Two cables enter a mains appliance, and each is anchored just inside the wall by one of these parts. Sizes are from the cable's axis, z upward, at the middle of the anchored length.
- The cable carries a soft moulded neck, 11 mm square and 4 mm long, between two collars 16 mm wide and 11 mm high.
- The neck lies on a saddle at z -5.5 mm.
- Posts 6 mm across stand at x ±11.5 mm, with their tops at z 0, piloted for 2.9 mm tapping screws.
- The cable is pulled or pushed with 60 N, and must not twist.
- Live cores run close by.
- It is fitted from above.
- Quantity: 40,000 a year, two in each appliance.

A strap over the neck would hold by friction alone. This part is a fork instead: its prongs drop between the collars, so pull and push meet a solid stop. PA6 V0 insulates, resists fire and is tough enough for thin prongs; injection moulding forms it in one shot.

The fork is 4 mm thick at the axis, to fill the space between the collars. Its slot is 11 mm wide and ends 5 mm above the axis. The neck is thus pressed from 11 to 10.5 mm against the saddle, and its flats can't turn.

The prongs are about 2.4 mm wide, so a collar bears on some 50 mm², or 1.2 MPa at 60 N. They end 0.5 mm above the saddle, which leaves the squeeze to the neck. The ears are 2.5 mm thick with 3.4 mm holes, and their undersides lie level with the cable's axis, so a pull hardly tips the fork.

The model, in build123d:

```python
"""Cord clamp."""

import math
from build123d import *

CUT = Mode.SUBTRACT
CLEAR = 3.4
NECK = 11
NECK_L = 4
SQUEEZE = 0.5
CLAMP_SPAN, CLAMP_T, EAR_R = 23, 2.5, 3.2


def pin(r, start, end, draft=1.0):
    """A cone about z with radius r at height start, widening toward end by the draft."""
    wide = r + abs(end - start) * math.tan(math.radians(draft))
    plane = Plane((0, 0, start), z_dir=(0, 0, end - start))
    return Solid.make_cone(r, wide, abs(end - start), plane) if draft else Solid.make_cylinder(r, abs(end - start), plane)


def block(width, length, r, start, end, draft=1.0):
    """A rounded block with these sizes at height start, widening toward end by the draft."""
    more = abs(end - start) * math.tan(math.radians(draft))
    with BuildPart() as body:
        for z, grow in ((start, 0), (end, more)):
            with BuildSketch(Plane.XY.offset(z)):
                RectangleRounded(width + 2 * grow, length + 2 * grow, r + grow) if r else Rectangle(width + 2 * grow, length + 2 * grow)
        loft(ruled=True)
    return body.part


def clamp_gap():
    return block(NECK, 2 * NECK_L, 0, NECK / 2 - SQUEEZE, -NECK)


with BuildPart() as clamp:
    for end in (NECK / 2 - SQUEEZE + CLAMP_T, SQUEEZE - NECK / 2):
        add(block(NECK + 2 * CLAMP_T, NECK_L, 0, 0, end, -1))
    add(block(CLAMP_SPAN, NECK_L, 0, 0, CLAMP_T, -1))
    add(clamp_gap(), mode=CUT)
    with GridLocations(CLAMP_SPAN, 0, 2, 1):
        add(pin(EAR_R, 0, CLAMP_T, -1))
        Hole(CLEAR / 2)

result = clamp.part
```
